We need the moving piece of a drive tray's latch: it catches in the bay wall and a thumb draws it back. Origin: tray's middle, front plate's face, housing's mid-height; x right, y forward, z up.

It runs in a channel 12.4 high and 4 deep, open at x -49.3, against a plate flat from x -50. The channel's 1.5 front wall has a window from x -24.4 to -2.2, 8.2 high, widening to 10.8 between x -15.3 and -13.8. The bay wall is at x -52.5 ±0.25; its slot spans z -0.5 to 6.5 and y -1 to 4. The slot's front edge must hold 50 N, yet entry needs only a push.

A return spring, bore 2.4, lies at y 2, z 4.3 against a stop at x 12.9. It is 14.5 long at rest and 9.5 when released, and gives up to 6.6 N. A door closes at y 20. Indoors, 100,000 a year.

It has to slide freely on plastic and steel without grease, so I mould it in acetal, in blue to show where to press. The bar is 12 high and 3.6 thick, with 0.2 of play on every face before draft.

The nose is 6 high and reaches x -55, so it bites at least 2.25 into the slot. Its front face is square to hold the tug, and a 45 degree ramp behind a 0.6 land lets the bay's edge push it in. With 50 N at its very tip, the root sees about 35 MPa, roughly half of acetal's yield.

A pad fills the window but is 5 mm shorter, so its ends are the stops. At full stroke the nose is at x -50, clear of the wall. The thumb tab is 2.8 thick and 9.3 long; 8 N at its tip gives only about 7 MPa.

A 2 mm pin, 9 long, guides the spring and stays 0.5 short of the stop. Pockets from behind leave a 1 mm skin and 1.5 walls, to limit sink. A slide in the mould forms the tab's hollow side.

The model, in FreeCAD:

```python
"""Slider, at rest. Origin, x and z are the brief's, but y runs back from the plate's face: the brief's y 2 is y -2 here."""

from math import atan2, cos, radians, sin, tan

import FreeCAD as App
import Part
from FreeCAD import Vector

HOUSING_D = 5.5
FACE_WALL, EDGE_R, ROOT_R, DRAFT = 1.5, 0.5, 0.3, 1
CHANNEL_H, CHANNEL_D = 12.4, HOUSING_D - FACE_WALL
OPENING_X, OPENING_END, OPENING_STEP = -24.4, -2.2, (-15.3, -13.8)
OPENING_H = (8.2, 10.8)
STROKE, PLAY = 5, 0.2
BAR_X, BAR_END, BAR_H = -47.5, -1.6, CHANNEL_H - 2 * PLAY
BAR_BACK, BAR_FRONT = -PLAY, PLAY - CHANNEL_D
NOSE_X, NOSE_H, NOSE_LAND, NOSE_RAMP = -55, 6, 0.6, 45  # enters the slot in the server maker's own bay
TAB_X, TAB_T, TAB_L, TAB_LEAN, TAB_H, TAB_TIP_H = -12, 2.8, 9.3, 0.9, 8, 6.4
PAD_FRONT = 0.1 - HOUSING_D
PAD_FACE = App.Placement(Vector(TAB_X, PAD_FRONT, 0), App.Rotation(Vector(0, 0, 1), -DRAFT))  # drafted for the mould's slide
TAB_RIB_W, TAB_RIB_H, TAB_RIB_L = 1, 1.4, 8.3
BAR_SKIN, BAR_WALL, BAR_RIBS, NOSE_CORE = 1, 1.5, (-44, -29, -15), -50.5
SPRING_Y = -CHANNEL_D / 2
SPRING_Z = 4.3
PIN_D, PIN_L, PIN_LEAD = 2, 9, 0.4


def rectangle(x, z, length, high):
    """Corners, as x and z, of a rectangle about its middle."""
    x0, x1, z0, z1 = x - length / 2, x + length / 2, z - high / 2, z + high / 2
    return [(x0, z0), (x1, z0), (x1, z1), (x0, z1)]


def rounded_outline(points, y, inset=0):
    """The wire at y round anticlockwise x and z points, its corners rounded, then all of it moved in by inset."""
    def outward(direction):
        return Vector(0, 1, 0).cross(direction)

    corners = [Vector(x, y, z) for x, z in points]
    arcs = []
    for before, corner, after in zip(corners[-1:] + corners[:-1], corners, corners[1:] + corners[:1]):
        come, go = (corner - before).normalize(), (after - corner).normalize()
        middle = come + go
        side = 1 if outward(come).dot(go) < 0 else -1  # -1 at an inside corner
        centre = corner - outward(middle) * (2 * side * EDGE_R / middle.Length ** 2)
        reach = side * EDGE_R - inset
        arcs.append(Part.Arc(*[centre + outward(d).normalize() * reach for d in (come, middle, go)]))
    edges = []
    for arc, following in zip(arcs, arcs[1:] + arcs[:1]):
        edges += [arc.toShape(), Part.makeLine(arc.EndPoint, following.StartPoint)]
    return Part.Wire(edges)


def drafted(points, start, end):
    """A solid with rounded corners that narrows by the draft from y start to y end."""
    inset = abs(end - start) * tan(radians(DRAFT))
    return Part.makeLoft([rounded_outline(points, start), rounded_outline(points, end, inset)], True, True)


def front_face(shape):
    """The face nearest the viewer."""
    return min(shape.Faces, key=lambda f: f.CenterOfMass.y)


def stepped_outline(end, play=0):
    """The housing's opening; with play and a nearer end, the pad that slides in it."""
    narrow, wide = (h / 2 - play for h in OPENING_H)
    top = [(end, wide), (OPENING_STEP[1] + play, wide), (OPENING_STEP[0] + play, narrow), (OPENING_X, narrow)]
    return [*top, *[(x, -z) for x, z in reversed(top)]]


def thumb_tab():
    """The tab curves a little toward the thumb, and has a rib on its far side."""
    tip = PAD_FRONT - TAB_L
    # the curve leaves the bar at a right angle; this is its middle
    half_angle = atan2(TAB_LEAN, BAR_FRONT - tip)
    radius = (BAR_FRONT - tip) / sin(2 * half_angle)
    mid_lean, mid_y = radius * (1 - cos(half_angle)), BAR_FRONT - radius * sin(half_angle)
    near = [Vector(TAB_X, BAR_FRONT, -TAB_H), Vector(TAB_X - mid_lean, mid_y, -TAB_H), Vector(TAB_X - TAB_LEAN, tip, -TAB_H)]
    far = [p + Vector(TAB_T, 0, 0) for p in reversed(near)]
    profile = Part.Wire([
        Part.Arc(*near).toShape(),
        Part.makeLine(near[-1], far[0]),
        Part.Arc(*far).toShape(),
        Part.makeLine(far[-1], near[0]),
    ])
    tab = Part.Face(profile).extrude(Vector(0, 0, 2 * TAB_H))
    sides = Part.Face(Part.makePolygon([
        Vector(0, tip, -TAB_TIP_H / 2),
        Vector(0, BAR_FRONT, -TAB_H / 2),
        Vector(0, BAR_FRONT, TAB_H / 2),
        Vector(0, tip, TAB_TIP_H / 2),
        Vector(0, tip, -TAB_TIP_H / 2),
    ])).extrude(Vector(2 * TAB_X, 0, 0))
    tab = tab.common(sides)
    tab = tab.makeFillet(EDGE_R, [e for e in tab.Edges if e.CenterOfMass.y < PAD_FRONT])
    rib_length = TAB_RIB_L + BAR_FRONT - PAD_FRONT
    narrowing = 2 * rib_length * tan(radians(DRAFT))
    sections = []
    for y, less in ((BAR_FRONT, 0), (BAR_FRONT - rib_length, narrowing)):
        points = rectangle(TAB_X + TAB_T, 0, 2 * TAB_RIB_W - less, TAB_RIB_H + 0.3 - less)
        sections.append(Part.makePolygon([Vector(x, y, z) for x, z in [*points, points[0]]]))
    rib = Part.makeLoft(sections, True, True)
    rib = rib.makeFillet(TAB_RIB_W, [max(front_face(rib).Edges, key=lambda e: e.CenterOfMass.x)])
    return tab.fuse(rib).removeSplitter()


depth = BAR_BACK - BAR_FRONT

# bar, with the nose above the middle
top, bottom = BAR_H / 2, -BAR_H / 2
outline = [(BAR_X, bottom), (BAR_END, bottom), (BAR_END, top), (NOSE_X, top),
           (NOSE_X, top - NOSE_H), (BAR_X, top - NOSE_H)]
slider = drafted(outline, BAR_FRONT, BAR_BACK)
# its long edges are rounded like the channel's corners
channel = Part.makeBox(1 - NOSE_X, 2 * depth, BAR_H, Vector(NOSE_X - 1, BAR_FRONT, bottom))
channel = channel.makeFillet(EDGE_R, [e for e in channel.Edges if e.BoundBox.XLength > 1])
slider = slider.common(channel)
# lead-in for the bay's edge
land = BAR_FRONT + NOSE_LAND
lead_in = Part.Face(Part.makePolygon([
    Vector(NOSE_X, land, -BAR_H),
    Vector(NOSE_X - land / tan(radians(NOSE_RAMP)), 0, -BAR_H),
    Vector(NOSE_X, 0, -BAR_H),
    Vector(NOSE_X, land, -BAR_H),
])).extrude(Vector(0, 0, 2 * BAR_H))
slider = slider.cut(lead_in)

# cored from behind
pockets = [(NOSE_CORE, BAR_RIBS[0] - BAR_WALL, top - NOSE_H / 2, NOSE_H - 2 * BAR_WALL),  # from x, to x, middle, height
           (BAR_X - 1, BAR_RIBS[0] - BAR_WALL, (bottom + top - NOSE_H - 1) / 2, BAR_H - NOSE_H + 1),
           *[(x0, x1 - BAR_WALL, 0, BAR_H - 2 * BAR_WALL) for x0, x1 in zip(BAR_RIBS, (*BAR_RIBS[1:], BAR_END))]]
for x0, x1, z, high in pockets:
    core = drafted(rectangle((x0 + x1) / 2, z, x1 - x0, high), BAR_BACK, BAR_FRONT + BAR_SKIN)
    core = core.makeFillet(ROOT_R, front_face(core).Edges)
    slider = slider.cut(core)

# pin that carries the return spring
pin = Part.makeCylinder(PIN_D / 2, PIN_L + BAR_WALL / 2, Vector(BAR_END - BAR_WALL / 2, SPRING_Y, SPRING_Z), Vector(1, 0, 0))
pin = pin.makeChamfer(PIN_LEAD, [max(pin.Edges, key=lambda e: e.CenterOfMass.x)])
slider = slider.fuse(pin).removeSplitter()

# pad: its ends are the stops
pad = drafted(stepped_outline(OPENING_END - STROKE, PLAY), BAR_FRONT, BAR_FRONT - 2 * FACE_WALL)
beyond = Part.makeBox(-2 * OPENING_X, HOUSING_D, -2 * OPENING_X, Vector(OPENING_X, -HOUSING_D, OPENING_X))
beyond.Placement = PAD_FACE
pad = pad.cut(beyond)
slider = slider.fuse(pad).removeSplitter()
slider = slider.fuse(thumb_tab()).removeSplitter()
pad_normal = PAD_FACE.Rotation.multVec(Vector(0, -1, 0))
pad_face = next(f for f in slider.Faces
                if isinstance(f.Surface, Part.Plane) and f.Surface.Axis.cross(pad_normal).Length < 1e-4)
tab_root = min(pad_face.Wires, key=lambda w: w.Length)
slider = slider.makeFillet(ROOT_R, tab_root.Edges)

result = slider
Part.show(result)
```
